The deck carries gears, motor mount and housing of an eight-channel hand tool; 500 a year. The datum is the row's middle on the underside, where a gear case bolts on. Positions are (x, y) in mm.

- Eight shafts at 9 pitch on y 0. Seven idlers lie midway between them at y ±6.86 by turns, the first at (−27, +6.86). Bushes: 6 across, flange 8 × 1, flange face at height 2.5.
- Gears 8.4 and 10 across reach up to height 2.3; peak mesh force 334 N.
- 4 mm rods at (±27, −8) and (±18, 8), with 5.6 mm springs that need 4.5 of length when pressed. Their plate must land at height 7, with up to 190 N.
- Motor mount on top: M2.5 screws at (±13, ±13.8), 2.5 dowels at (8, −13.8) and (0, 13.8). A 14 mm coupling turns at x −4.5 from height 7.
- Gear case: M2.5 screws at (−9, −9.5) and (0, 9.5). The motor mount's dowels reach 3 mm down into it and locate it, and the mount's screws come up through it.
- Spacers below: M3, 5 mm spigots 1 long, at (±37.5, ±11).
- Housings above and below: 90 × 38, R6, 2 mm walls. The upper one is two shells that part at y 0; from there their ends draw in by 1.5° toward the sides.

Fifteen bush bores must keep their distances for the gears to mesh. I mill the deck from 6061-T6 and cut every bore, the gear pocket and the dowel holes from below in one set-up. The wells, the coupling's recess and the outer step are cut from above.

It is 7 mm thick, which puts its top where the rods' plate must land. The lowest 3 mm are 90 × 38 mm and show as a band between the housings. Above that the edge steps in by 2.4 mm along the sides, which leaves the upper shells 0.4 mm to spare. At the ends their draft would cut this to 0.07 mm at the corners, which is too little for moulded shells. So the two ends step in by 2.8 mm, which leaves at least 0.4 mm all round.

The pocket is 3.5 mm deep, which sets the bush flanges at the height asked for. It follows the gears' outlines with 0.3 to 0.4 mm of room, so it holds little grease and leaves metal where the rods pass.

The springs stand in wells 4.5 mm deep, so they never go solid before the plate lands. At the nearest idler only about 0.8 mm of wall remains beside a well. A recess 0.5 mm deep keeps the coupling off the deck.

CAD program (build123d, mm):

```python
"""Deck. Its edge is the grey band of the head."""

import math
from build123d import *

PITCH, CHANNELS = 9, 8  # one row of an ANSI/SLAS 96-place rack
ROW = [(k - (CHANNELS - 1) / 2) * PITCH for k in range(CHANNELS)]
DRIVEN = 3  # the shank under the motor
MOTOR_X = ROW[DRIVEN]
HEAD_L, HEAD_W, HEAD_R = 90, 38, 6
WALL = 2
DECK_Z, BAND_T, DECK_T = 82, 3, 7
DECK_STEP = (WALL + 0.8, WALL + 0.4)  # at the ends, where the upper shells' draft takes some of the room, and along the sides
COUPLING_WELL = (16, 0.5)
MODULE = 0.5
PINION, IDLER = (14, 0.4), (18, 0)  # teeth and shift
IDLER_Y = math.sqrt((MODULE * ((PINION[0] + IDLER[0]) / 2 + PINION[1])) ** 2 - (PITCH / 2) ** 2)
GEAR_Z = 77.5
GEAR_L = 6.8
GEAR_FLOAT = 0.2
BUSH_D, BUSH_FLANGE = 6, (8, 1)
PINION_ROOM, IDLER_ROOM, ROOM_SLOT = 9.2, 10.6, 6
DECK_ROOM = GEAR_Z + GEAR_L + GEAR_FLOAT + BUSH_FLANGE[1] - DECK_Z
CASE_SCREW = 2.5
CASE_SCREWS = [(-9, -9.5), (0, 9.5)]
BRIDGE_SCREWS, DOWEL_D, DOWEL_X = (26, 27.6), 2.5, 8
SPACER_SPAN = (75, 22)
SPACER_SPIGOT = (5, 1)
SPACER_SEAT = 1.2
ROD_Y = 8
NEAR_RODS = 54
FAR_RODS = 36
ROD_HOLE = 4.1
RETURN_WELL = (6, 4.5)
LEAD_IN = 0.3
PIN_PRESS = 0.02  # under size, for an m6 dowel
CLEARANCE = {2: 2.2, 2.5: 2.9, 3: 3.4, 4: 4.5, 5: 5.5}


def grid(dx, dy, x=0, y=0):
    return [(x + i * dx / 2, y + j * dy / 2) for i in (-1, 1) for j in (-1, 1) if (dx or i > 0) and (dy or j > 0)]


def facing(at, way):
    """A place whose z axis points along way."""
    return Plane(at, z_dir=way).location


def bore(d, depth):
    """A plain hole that goes down from the origin."""
    return Solid.make_cylinder(d / 2, depth, Plane((0, 0, -depth)))


def led_in(d, depth):
    """A hole with a chamfered mouth."""
    return bore(d, depth).fuse(Solid.make_cone(d / 2, d / 2 + LEAD_IN, LEAD_IN, Plane((0, 0, -LEAD_IN))))


RODS = grid(NEAR_RODS, 0, y=-ROD_Y) + grid(FAR_RODS, 0, y=ROD_Y)
SPACERS = grid(*SPACER_SPAN)
DOWELS = [(DOWEL_X, -BRIDGE_SCREWS[1] / 2), (0, BRIDGE_SCREWS[1] / 2)]
SHANKS = [(x, 0) for x in ROW]
IDLERS = [(x + PITCH / 2, IDLER_Y * (-1) ** k) for k, x in enumerate(ROW[:-1])]


def gear_room():
    """The outline of the pocket that the gears run in, half in the deck and half in the gear case."""
    with BuildSketch() as room:
        SlotCenterToCenter(ROW[-1] - ROW[0], ROOM_SLOT)
        for places, d in ((SHANKS, PINION_ROOM), (IDLERS, IDLER_ROOM)):
            with Locations(*places):
                Circle(d / 2)
    return room.sketch


with BuildPart() as deck:
    with BuildSketch():
        RectangleRounded(HEAD_L, HEAD_W, HEAD_R)
    extrude(amount=BAND_T)
    with BuildSketch():
        RectangleRounded(HEAD_L - 2 * DECK_STEP[0], HEAD_W - 2 * DECK_STEP[1], HEAD_R - WALL)
    extrude(amount=DECK_T)
    extrude(gear_room(), amount=DECK_ROOM, mode=Mode.SUBTRACT)
    with Locations(*[facing((x, y, DECK_ROOM), (0, 0, -1)) for x, y in SHANKS + IDLERS]):
        add(led_in(BUSH_D, DECK_T), mode=Mode.SUBTRACT)
    with Locations(*CASE_SCREWS):
        Hole(CASE_SCREW / 2)
    with Locations(*[facing((x, y, 0), (0, 0, -1)) for x, y in SPACERS]):
        Hole(CLEARANCE[3] / 2)
        add(led_in(SPACER_SPIGOT[0], SPACER_SEAT), mode=Mode.SUBTRACT)
    with Locations((MOTOR_X, 0, DECK_T)):
        add(bore(*COUPLING_WELL), mode=Mode.SUBTRACT)
    with Locations(*[(x, y, DECK_T) for x, y in RODS]):
        add(led_in(*RETURN_WELL), mode=Mode.SUBTRACT)
    with Locations(*grid(*BRIDGE_SCREWS)):
        Hole(CLEARANCE[2.5] / 2)
    with Locations(*[(x, y, DECK_T) for x, y in DOWELS]):
        add(led_in(DOWEL_D - PIN_PRESS, DECK_T), mode=Mode.SUBTRACT)
    with Locations(*[facing((x, y, 0), (0, 0, -1)) for x, y in RODS]):
        add(led_in(ROD_HOLE, DECK_T), mode=Mode.SUBTRACT)

result = deck.part
```
